Under a pipe crawler's welded steel hull hang two loose support posts, out of use during transport. Each weighs about 0.5 kg and rests on two of these lugs, one near each end, by its own M6 cross bolts. Take the bolt's axis as datum. The hull's flat underside is 13.7 mm above it. The post is up to 25.4 mm in diameter and lies against the lug's side face. The bolt is 40 mm long; after the post and the lug it must still fill a lock nut about 7 mm high. Ground clearance is short, so nothing should hang lower than the post itself. Expect water, grit and knocks from debris. 120 a year.

Half a kilogram on two lugs is nothing; knocks and welding set the size. I laser-cut the lug from 6 mm S235, which welds straight to the hull and is powder coated with it. The bolt's length allows the 6 mm: 25.4 + 6 + 7 = 38.4 mm of its 40.

The plate is 20 mm wide and runs 13.7 mm up from the hole to the hull, so a 25.4 mm post hangs with 1 mm of air above it. Below the hole it ends after 10 mm, inside the 12.7 mm radius of the post's thickest part, with 6 mm corner radii that give debris less to catch. The hole is 6.6 mm, a plain clearance for M6, which leaves 6.7 mm of steel on each side.

CAD program (CadQuery, mm):

```python
"""Stowage lug. Welded under the bilge; a stowed post hangs on two of them by its own bolts.
Drawn upside down: the bolt runs along Z through the origin, and the hull is at Y = -13.7"""

import cadquery as cq

CLEAR = {3: 3.4, 4: 4.5, 5: 5.5, 6: 6.6, 8: 9, 10: 10.5, 12: 13, 16: 16.5}
DOUBLER_T = 6
POST_D = 25.4
STOW_DROP = POST_D / 2 + 1
STOW_LUG_R = 10


lug = (
    cq.Workplane("XY")
    .moveTo(0, (STOW_LUG_R - STOW_DROP) / 2)
    .rect(2 * STOW_LUG_R, STOW_LUG_R + STOW_DROP)
    .extrude(DOUBLER_T)
    .edges("|Z and >Y")
    .fillet(6)
    .faces(">Z")
    .workplane(origin=(0, 0, 0))
    .hole(CLEAR[6])
)

result = lug
```
